Behind the rubber washer of a foot valve sits a disc that takes the water pressure, 16 bar or 338 N, and presses the washer onto a lip of about 15.1 mm mean diameter. Measure from the face under the washer, positive toward the outlet. The washer is 17.5 mm across and 1.5 mm thick and must not spread; its strip may be 0.2 mm thin. The lip stands 0.35 mm above the face round it. A PA6 stem passes through, with a 6.2 mm collar ending at 0, a 5 mm land up to 2.2 mm and a 4 mm pin beyond; the disc is fixed to it permanently. A spring, 8 mm outside and 7.2 mm inside, pushes on the disc from a pocket floor at 10.15 mm. It needs 5.5 to 7.5 mm of length when shut and closes solid at about 2 mm. The disc must end the lift on that floor after 3.75 mm. The chamber is 25 mm wide and must pass 113 mm² of water round the disc. Yearly quantity: 200,000.

Welding to a PA6 stem calls for PA6 here too, injection moulded and parted at the rim. The bore is 4.5 mm, 0.25 mm a side under the stem's land, so an ultrasonic weld melts a shear joint. A small lead-in at its mouth starts the land, which then fills it; the melt has room in the gap round the 4 mm pin.

Pressure bends the disc over the lip. At 3.5 mm thick it sees about 1.275 × 1.6 × (7.6/3.5)² = 10 MPa. Outside a 10 mm flat the back slopes away toward the edge, where bending is least. That thickness leaves the spring 6.65 mm.

A 6.8 mm boss centres the spring and is 2.9 mm long, so it meets the pocket floor after 3.75 mm, before the coils close. The outside is 19.5 mm, which leaves 192 mm² for water. The rim round the washer is 1.2 mm high, 0.3 less than the rubber, so the rubber seals first and the rim then limits how far it is squeezed.

The part in CadQuery (millimetres):

```python
"""Backing disc; z = 0 is its back, where the spring pushes, and Z runs toward the lip.

The face under the washer is at z = 3.5. POCKET_Z, SEAT_Z and DISC_Z are measured from the valve's outlet face.
"""

from math import radians, tan
import cadquery as cq

BODY_L = 33
POCKET_Z = 13.8
MOULD_DRAFT, MOULD_FILLET = 0.5, 0.3
SPIGOT_L = 7.2
LIP_H = 0.35
LIFT = 3.75
DISC_BORE = 4.5
WELD_LEAD = 0.3
WASHER_T = 1.5
DISC_D, DISC_T, DISC_FLAT_D, DISC_EDGE_T = 19.5, 3.5, 10, 2.2  # thickest where 16 bar bends it most
CUP_D, RIM_H = 17.7, 1.2
BOSS_D = 6.8  # centres the spring and stops on the pocket's floor
SEAT_Z = BODY_L - SPIGOT_L - LIP_H
DISC_Z = SEAT_Z - WASHER_T - DISC_T
SPRING_L = DISC_Z - POCKET_Z
BOSS_L = SPRING_L - LIFT


def slope(angle):
    return tan(radians(angle))


def drafted(d, length):
    """The radius of a moulded round of diameter d, so far along the draw."""
    return d / 2 - length * slope(MOULD_DRAFT)


def moulded_edge(e):
    """Whether a round edge is on the disc's back or at the foot of the rim."""
    z = e.Center().z
    on_back = -0.1 < z < DISC_T - DISC_EDGE_T + 0.1
    in_cup = abs(z - DISC_T) < 0.01 and e.radius() > DISC_FLAT_D / 2
    return on_back or in_cup


rim_z = DISC_T + RIM_H
disc = (
    cq.Workplane("XZ")
    .polyline([
        (drafted(DISC_BORE, -DISC_T - BOSS_L), -BOSS_L), (drafted(BOSS_D, BOSS_L), -BOSS_L), (BOSS_D / 2, 0),  # boss
        (DISC_FLAT_D / 2, 0), (drafted(DISC_D, DISC_EDGE_T + RIM_H), DISC_T - DISC_EDGE_T),  # back
        (DISC_D / 2, rim_z), (CUP_D / 2, rim_z), (drafted(CUP_D, RIM_H), DISC_T),  # rim
        (DISC_BORE / 2 + WELD_LEAD, DISC_T), (DISC_BORE / 2, DISC_T - WELD_LEAD),  # lead-in, which starts the stem's land
    ])
    .close()
    .revolve(360, (0, 0, 0), (0, 1, 0))
    .edges("%CIRCLE")
    .filter(moulded_edge)
    .fillet(MOULD_FILLET)
)

result = disc
```
